A fixed post ends the sideways turn of a robot's head by standing in a curved slot of a disc that turns with the neck. It is fixed to a 3 mm steel plate through a 5.2 mm hole, 39 mm from the neck's axis, from below; counted from the plate's top, the disc lies between 30 and 32 mm, and its slot is 9 mm wide and meant for an 8 mm pin. Below the disc nothing else comes nearer to the axis of the post than 12 mm. A knock on the head brings 10 N·m about the neck, and 2,000 robots are made a year, each with one post.

At a radius of 39 mm, 10 N·m becomes 256 N, and it acts 31 mm above the plate. That makes 7.9 N·m at the foot, which decides the shape. The tip has to be 8 mm for the slot, but the post is 14 mm thick up to 24.5 mm and only then tapers. The foot sees about 30 MPa round its thread. A plain 8 mm pin would see nearly 190, and its narrow foot would need 2 kN from the screw to stay down instead of 1.1.

The post is 33.5 mm long, so the tip passes 1.5 mm through the disc and its chamfer stays out of the contact. An M5 thread 10 mm deep takes one screw from below. It is a simple turned piece of free-cutting steel, zinc plated against rust.

The part in CadQuery (millimetres):

```python
"""Pan stop. Stands on the pan plate, in the neck disc's slot. A knock of 10 N m on the head puts 260 N on its tip."""

from math import radians, tan
import cadquery as cq

NECK_FOOT = 542
SHEET_T = 2
PAN_Z = 512
TABLE_Z = NECK_FOOT
NECK_FRAME_Z = TABLE_Z + SHEET_T
PAN_STOP_D = 8
PAN_STOP_FOOT_D = 14


def turned(*outline):
    """A solid of revolution about z from its outline in (radius, z)."""
    return cq.Workplane("XZ").polyline(outline).close().revolve(360, (0, 0), (0, 1))


def drilled(diameter, mouth, depth):
    """The room that a drill leaves along z from mouth; a negative depth goes down."""
    point = (depth > 0 or -1) * diameter / 2 / tan(radians(59))
    return turned((0, mouth), (diameter / 2, mouth), (diameter / 2, mouth + depth), (0, mouth + depth + point))


PAN_STOP_L, PAN_STOP_THREAD = NECK_FRAME_Z + 1.5 - PAN_Z, 10
PAN_STOP_OUTSIDE = [(PAN_STOP_FOOT_D / 2, 0), (PAN_STOP_FOOT_D / 2, PAN_STOP_L - 9), (PAN_STOP_D / 2, PAN_STOP_L - 6), (PAN_STOP_D / 2, PAN_STOP_L - 0.8), (PAN_STOP_D / 2 - 0.8, PAN_STOP_L)]

post = (
    turned((0, 0), *PAN_STOP_OUTSIDE, (0, PAN_STOP_L))
    .cut(cq.Workplane("XY").circle(5 / 2).extrude(PAN_STOP_THREAD))
    .cut(drilled(4.2, 0, PAN_STOP_THREAD + 2))
)

result = post
```
